A drone's folding arm is locked open by a collar that a gloved hand works, and it must leave no play. From the hinge's end face, the fixed half has a 56 x 4 trapezoidal thread, cut only 1.3 mm deep, from 36 to 23.5 mm inboard, then a plain 53 mm diameter. The moving half is 53 mm across to 24 mm outboard and tapers to 45 mm at 31 mm. Its 45 mm barrel then runs to 89 mm, with cross pins at 49 and 77 mm that may stand 0.5 mm proud. It carries a greased O-ring, 49.5 x 2 mm, in a 49.6 mm groove at 20.5 mm. To free the hinge, the collar slides 64 mm outboard. The rotor lifts 210 N, 475 mm out. Dust and spray reach it, and 1,600 are needed a year.

Play goes only if the collar pulls the halves together, so it is made as a union nut. A thread at one end grips the fixed half, and an inner cone at the other bears on the moving half's taper. It is turned from 6061-T6 tube, 60 mm across and 72 mm long, and anodised against wear.

Thread engagement is 9.5 mm, so about 2.4 turns free it. Between thread and cone the bore is 53.1 mm; it squeezes the O-ring by about 12 %, which resists shaking loose. The nose is bored 46.4 mm and passes the proud pins.

Ten flutes, 1.5 mm deep, give a glove its grip. They stop short of the thread, where only 1.8 mm of wall lies outside the groove. If the sleeve alone carried the bending, about 210 × 0.495 = 104 N m, that wall would see 23 MPa. How far hand tightening keeps the faces shut under that moment has to be tested.

The part in CadQuery (millimetres):

```python
"""Lock sleeve."""

import math
import cadquery as cq

THREAD_ANGLE = 30  # of the coarse threads that a hand works

LOCK_D = 56
LOCK_PITCH = 4
LOCK_FORM, LOCK_PLAY = (LOCK_PITCH, 1.3, 1.75), 0.2  # form: pitch, depth, width at the root
SLEEVE_ROOT = LOCK_D / 2 + LOCK_PLAY
SLEEVE_GROOVE = -35.5
CONE_FROM, CONE_TO = 24, 31  # the moving half's taper, on which the inner cone bears
PILOT_D = 53
BARREL_D = 45
SLEEVE_NOSE_BORE = BARREL_D + 1.4  # it slides over the cross pins, whose ends may stand proud
SLEEVE_D, SLEEVE_FROM, SLEEVE_SHOULDER, SLEEVE_TO, SLEEVE_NOSE, SLEEVE_RELIEF = 60, -33, 27, 39, 52, (-21, -18)
FLUTES, FLUTE_R, FLUTE_DEEP, FLUTE_LONG = 10, 10.5, 1.5, 55
SLEEVE_OUT = [(SLEEVE_D / 2 - 0.8, SLEEVE_FROM), (SLEEVE_D / 2, SLEEVE_FROM + 0.8), (SLEEVE_D / 2, SLEEVE_SHOULDER), (SLEEVE_NOSE / 2, SLEEVE_TO)]
cone = lambda d: (d / 2, CONE_FROM + (CONE_TO - CONE_FROM) * (PILOT_D - d) / (PILOT_D - BARREL_D))
SLEEVE_CREST = SLEEVE_ROOT - LOCK_FORM[1]
SLEEVE_THREAD = [(SLEEVE_CREST, SLEEVE_FROM), (SLEEVE_CREST, SLEEVE_RELIEF[0]), *((SLEEVE_ROOT + 0.02, x) for x in SLEEVE_RELIEF)]
SLEEVE_BORE = [(SLEEVE_CREST, SLEEVE_RELIEF[1]), (PILOT_D / 2 + 0.05, SLEEVE_RELIEF[1] + 1.5), cone(PILOT_D + 0.1), cone(SLEEVE_NOSE_BORE), (SLEEVE_NOSE_BORE / 2, SLEEVE_TO)]


def cut_thread(body, form, root, start, turns):
    """Cuts a right-hand trapezoidal groove into a nut about the x axis."""
    pitch, deep, tip = form
    mouth, wide = root - (deep + 0.1), tip / 2 + (deep + 0.1) * math.tan(math.radians(THREAD_ANGLE / 2))
    turn = (
        cq.Workplane("XZ")
        .polyline([(root, -tip / 2), (mouth, -wide), (mouth, wide), (root, tip / 2)])
        .close()
        .sweep(cq.Wire.makeHelix(pitch, pitch, root), isFrenet=True)
        .val()
    )
    for k in range(turns):
        at = cq.Location(cq.Plane.named("YZ", origin=(start + k * pitch, 0, 0)))
        body = body.cut(cq.Workplane(obj=turn.moved(at)))
    return body


part = (
    cq.Workplane("YX")
    .polyline([*SLEEVE_OUT, *SLEEVE_BORE[::-1], *SLEEVE_THREAD[::-1]])
    .close()
    .revolve(360, (0, 0, 0), (0, 1, 0))
)
flutes = (
    cq.Workplane("YZ", origin=(SLEEVE_TO, 0, 0))
    .polarArray(SLEEVE_D / 2 + FLUTE_R - FLUTE_DEEP, 0, 360, FLUTES)
    .circle(FLUTE_R)
    .extrude(-FLUTE_LONG)
)
part = part.cut(flutes)
part = cut_thread(part, LOCK_FORM, SLEEVE_ROOT, SLEEVE_GROOVE, 4)

result = part
```
